Between the last two joints of a robot's wrist, one part hangs the roll joint on the yaw joint. From the roll joint's output face and axis: the yaw axis crosses square, 36 mm behind, and its output face lies 37 mm above, with a 14 mm pilot 2 mm high, four M3 threads and two 3 mm pins on a 21 mm circle, the pins fore and aft and the threads at 45° to them; the roll joint's 57 mm drum ends 5.1 mm behind its output face, has four M2.5 threads on a 49 mm circle, and needs its bearing's outer ring, 35 to 41 mm across and 0.1 mm proud of the drum, held in. A 36.2 mm disc turns inside, and a tool plate turns over the face with a groove 5 mm wide and 2.5 mm deep at 24 mm radius, its middle at the top at mid-roll, whose ends must stop the roll. The hand's load bends the part with about 5 N m; 100 a year.

Two faces at a right angle have to be true to each other, so I mill the angle in one piece from 6061.

The upright leg is also the roll joint's retainer. It is 4 mm thick, and its 37 mm bore leaves a lip over the bearing's outer ring and 0.4 mm round the turning disc. The free strip above the drum, 38 × 4 mm, is the weakest section: 5 N m / 101 mm³ is about 50 MPa, a fifth of the yield strength.

The top leg is 38 × 6 mm. Only 8.5 mm lie between the yaw joint's face and the drum, so 6 mm leaves just enough for low screw heads. Its bore and two reamed holes take pilot and pins.

A 4 mm lug on the retainer's face reaches 2 mm into the tool plate's groove and ends the roll without a separate stop.

The model, in build123d:

```python
"""Roll bracket. An angle: one leg lies on the output of the yaw joint, the other is the retainer of the roll joint; drawn about the roll joint's axis, with z = 0 on its output face and the top toward +y."""

import math
from dataclasses import dataclass
from build123d import *

CLEAR = {2: 2.4, 2.5: 2.9, 3: 3.4, 4: 4.5, 5: 5.5, 6: 6.6, 8: 9}
COUNTERBORE = {2: 4.4, 2.5: 5, 3: 6.2, 4: 7.8, 5: 9.5, 6: 11}
LEAD_IN = 0.5
PIN_PLAY = 0.03
DISC_T, RETAINER_T, PILOT_D, PILOT_H = 5, 4, 14, 2
BOARD_T = 1.6
BUS_PLUG = (15.6, 5.2)
GEAR_WEB = 1.5


@dataclass(frozen=True)
class Joint:
    """One size of joint: a crossed roller bearing and a planetary gear set in front of a wall, an outrunner and its driver behind it."""

    name: str  # of its motor, shaft and output disc
    drum: float
    journal: float  # the crossed roller bearing: inside, outside, width
    race: float
    race_w: float
    lip: float  # bore of the retainer
    ring: float  # outside of the ring gear
    ring_teeth: int
    faces: tuple  # width of each stage's teeth, from the motor on
    stator: float
    stack: float
    end_turns: float  # room at each end of the stack; the windings leave 0.5 of it
    room: float  # bore round the rotor
    bolt: float  # also the size of the six pins that take the ring gear's torque
    bolts: int
    bolt_circle: float
    retainer_screws: int
    retainer_circle: float
    cheek: float
    pin_top: float  # two pins on the carrier take the torque into the output piece
    torque: tuple  # of the motor, rated and peak

    gear_top = property(lambda j: -DISC_T - j.race_w)
    gear_floor = property(lambda j: j.gear_top - sum(face + GEAR_WEB for face in j.faces) - 0.5 - GEAR_WEB)
    motor_floor = property(lambda j: j.gear_floor - 3)
    stack_top = property(lambda j: j.motor_floor - j.end_turns)
    spigot_end = property(lambda j: j.stack_top - j.stack)
    shaft_end = property(lambda j: j.spigot_end - j.end_turns)
    rotor_back = property(lambda j: j.shaft_end - 1.5)
    board = property(lambda j: j.rotor_back - 3 - BOARD_T)
    roof = property(lambda j: j.board + BOARD_T + 0.3)
    rear = property(lambda j: j.board - BUS_PLUG[1] - 0.2)
    back = property(lambda j: j.rear - 2)
    fork = property(lambda j: 2 - j.back)  # between the cheeks
    collar = property(lambda j: j.drum / 2 + 5)  # from the axis to the tube's end

    def output_holes(j, z):
        return circle_of(j.bolt_circle, j.bolts, z, 180 / j.bolts)

    def output_pins(j, z, start=0):
        return circle_of(j.bolt_circle, 2, z, start)

    def retainer_holes(j, z):
        return circle_of(j.retainer_circle, j.retainer_screws, z, 180 / j.retainer_screws)

    def ring_pins(j, z):
        return circle_of(j.ring - 10, 6, z)

    def cover_holes(j, z):
        return circle_of((j.drum + j.room) / 2, 3, z, 60)


SMALL = Joint("Small", drum=57, journal=30, race=41, race_w=5, lip=37, ring=41, ring_teeth=72, faces=(3, 5), stator=40, stack=10, end_turns=2.5, room=47,
              bolt=3, bolts=4, bolt_circle=21, retainer_screws=4, retainer_circle=49, cheek=5, pin_top=3.5, torque=(0.35, 0.8))
FLANGE = 36
YAW_Z = 37
ROLL_LUG = (24, 90, 4, 2)
ROLL_LEG = (38, 6)
UP = (0, 0, 1)
LEFT = (1, 0, 0)
FRONT = (0, -1, 0)
BACK = (0, 1, 0)
STANDING, HANGING = (Align.CENTER, Align.CENTER, Align.MIN), (Align.CENTER, Align.CENTER, Align.MAX)


def circle_of(d, count, z, start=0, centre=(0, 0)):
    turns = [math.radians(start + 360 * k / count) for k in range(count)]
    return [(centre[0] + d / 2 * math.cos(a), centre[1] + d / 2 * math.sin(a), z) for a in turns]


def facing(normal, points):
    return [Plane(point, z_dir=normal).location for point in points]


def holes(normal, points, d, depth):
    """Holes into a face that looks along normal."""
    with Locations(*facing(normal, points)):
        Cylinder(d / 2, depth, align=HANGING, mode=Mode.SUBTRACT)


def counterbored(normal, points, d, depth, sunk):
    holes(normal, points, CLEAR[d], depth)
    holes(normal, points, COUNTERBORE[d], sunk)


def seat(normal, point, d, depth):
    """A bore with a lead-in."""
    holes(normal, [point], d, depth)
    with Locations(*facing(normal, [point])):
        Cone(d / 2, d / 2 + LEAD_IN, LEAD_IN, align=HANGING, mode=Mode.SUBTRACT)


def studs(normal, points, d, height):
    with Locations(*facing(normal, points)):
        Cylinder(d / 2, height, align=STANDING)


def level(z):
    return Plane.XY.offset(z)


def round_inner_corners(plan, radius):
    """Gives the inside corners of a sketch the radius that the cutter leaves."""
    face = plan.sketch_local.face()
    inner = [v for v in face.outer_wire().vertices() if sum(face.is_inside(p) for p in circle_of(0.2, 16, 0, 5, (v.X, v.Y))) > 8]
    fillet(inner, radius)


def retainer_cuts(j, top=-1):
    """The lip over the output bearing's outer ring, and its screws."""
    holes(UP, [(0, 0, top)], j.lip, top + DISC_T)
    counterbored(UP, j.retainer_holes(top), 2.5, top + DISC_T, top + 3.5)


def stop_lug(lug):
    """Stands on a retainer's face."""
    radius, angle, d, reach = lug
    studs(UP, circle_of(2 * radius, 1, -1, angle), d, 1 + reach)


wide, thick = ROLL_LEG
with BuildPart() as bracket:
    with BuildSketch(level(-1)) as plan:
        Circle(SMALL.drum / 2)
        Rectangle(wide, YAW_Z, align=(Align.CENTER, Align.MIN))
        round_inner_corners(plan, 6.5)
    extrude(amount=-RETAINER_T)
    leg = Plane((0, YAW_Z, -FLANGE), x_dir=LEFT, z_dir=FRONT)
    with BuildSketch(leg):
        Circle(wide / 2)
        Rectangle(wide, FLANGE - 1, align=(Align.CENTER, Align.MIN))
    extrude(amount=thick)
    retainer_cuts(SMALL)
    stop_lug(ROLL_LUG)
    seat(BACK, leg.origin, PILOT_D, PILOT_H + 0.5)
    holes(BACK, [leg.from_local_coords(p) for p in SMALL.output_holes(0)], CLEAR[3], thick)
    holes(BACK, [leg.from_local_coords(p) for p in SMALL.output_pins(0, 90)], SMALL.bolt + PIN_PLAY, thick)

result = bracket.part
```
